An indoor robot of 54 kg laden has two hub-motor wheels, each sprung by itself. This part holds one motor's fixed shaft and slides up and down on two vertical guides.

Datum: shaft axis where it crosses the guides' plane; x outboard, y along travel, z up.

- Shaft: 17 mm, with flats 14 mm apart facing up and down; a 22 mm shoulder at x = 15, flats from there to x = -23.
- A separate cap closes under the shaft, tapped M5 at x ±8, y ±15.
- Guides at y ±45, each with a bought ball bushing: body 21 mm, lower flange 26 × 42 × 6 mm with two M4 screws 32 mm apart along y. The flange's upper face is at z = -6.
- A spring of 27 mm outside diameter round each bushing presses down at z = 19.
- Load: 165 N on the tyre, 45 mm outboard; 15 N m about the shaft.
- Room: y ±95.
- Damp floors; 4,000 a year.

The shaft must not turn or work loose under 15 N m, and both bushings must stand parallel. I mill the seat from 30 × 25 mm bar in 6061-T6. Groove, bores and threads are all cut from below in one set-up, so they stay true to each other.

The spring seat at +19 and the flange face at -6 fix the height at 25 mm. A width of 30 mm meets the shaft's shoulder, carries the 27 mm springs and leaves 4.5 mm of wall beside each 21 mm bore. The length is 144 mm, which leaves 9 mm beyond the outer M4 threads.

The groove is 17.2 mm wide and 13 mm deep. The shaft is 14 mm across its flats, so it stands 1 mm proud and the cap squeezes it. Above the groove 12 mm remain. Half the torque on that section gives 7,500 / (30 × 12² / 6) = 10 MPa, and half the tyre's load, taken by a spring 45 mm away, adds 83 × 45 / 720 = 5 MPa. The cap's four bolts bend it far more. Tightened to 3 N m, each pulls about 3,000 N, and the two on one side give at most 6,000 × 15 / 720 = 125 MPa. Together that is about 140 MPa, against a yield of 240 MPa. The flats are 9.6 mm wide, so this squeeze holds 12,000 × 9.6 / 3 = 38 N m before they begin to lift. The bolts must therefore be tightened to 3 N m, and no more.

Chamfers of 0.5 mm lead the bushings in.

The model, in CadQuery:

```python
"""Axle seat. Its groove takes the upper flat of a motor's shaft, and is 1 shallower than the shaft so that the cap squeezes. A ball bushing stands in each bore. Here z = 0 is the lower face, 6 below the shaft's axis."""

import cadquery as cq

AXLE_D = 17
AXLE_FLATS = 14
SEAT_W = 30
SEAT_L = 144
SEAT_H = 25
AXLE_BOLTS = [(x, y) for x in (-8, 8) for y in (-15, 15)]
GUIDE_Y = 45
SLIDER_D = 21
SLIDER_PITCH = 32
CLEAR = {3: 3.4, 4: 4.5, 5: 5.5, 6: 6.6, 8: 9}
SIDES = (-1, 1)
STANDING = (True, True, False)


def shifted(points, by):
    return [(x + by[0], y + by[1]) for x, y in points]


GROOVE_W, GROOVE_H = AXLE_D + 0.2, AXLE_FLATS - 1
SEAT_BORES, SLIDER_HOLES = [(0, s * GUIDE_Y) for s in SIDES], [(0, s * SLIDER_PITCH / 2) for s in SIDES]
SEAT_TAPS, SEAT_TAP, SEAT_CHAMFER = [p for at in SEAT_BORES for p in shifted(SLIDER_HOLES, at)], 10, 0.5

seat = (
    cq.Workplane("XY")
    .box(SEAT_W, SEAT_L, SEAT_H, centered=STANDING)
    .cut(cq.Workplane("XY").box(SEAT_W, GROOVE_W, GROOVE_H, centered=STANDING))
    .pushPoints(SEAT_BORES)
    .circle(SLIDER_D / 2)
    .cutBlind(SEAT_H)
    .faces("<Z")
    .edges("%CIRCLE")
    .chamfer(SEAT_CHAMFER)
    .pushPoints(AXLE_BOLTS)
    .circle(CLEAR[5] / 2)
    .cutBlind(SEAT_H)
    .pushPoints(SEAT_TAPS)
    .circle(4 / 2)
    .cutBlind(SEAT_TAP)
    .pushPoints(SEAT_TAPS)
    .circle(3.3 / 2)
    .cutBlind(SEAT_TAP + 3)
)

result = seat
```
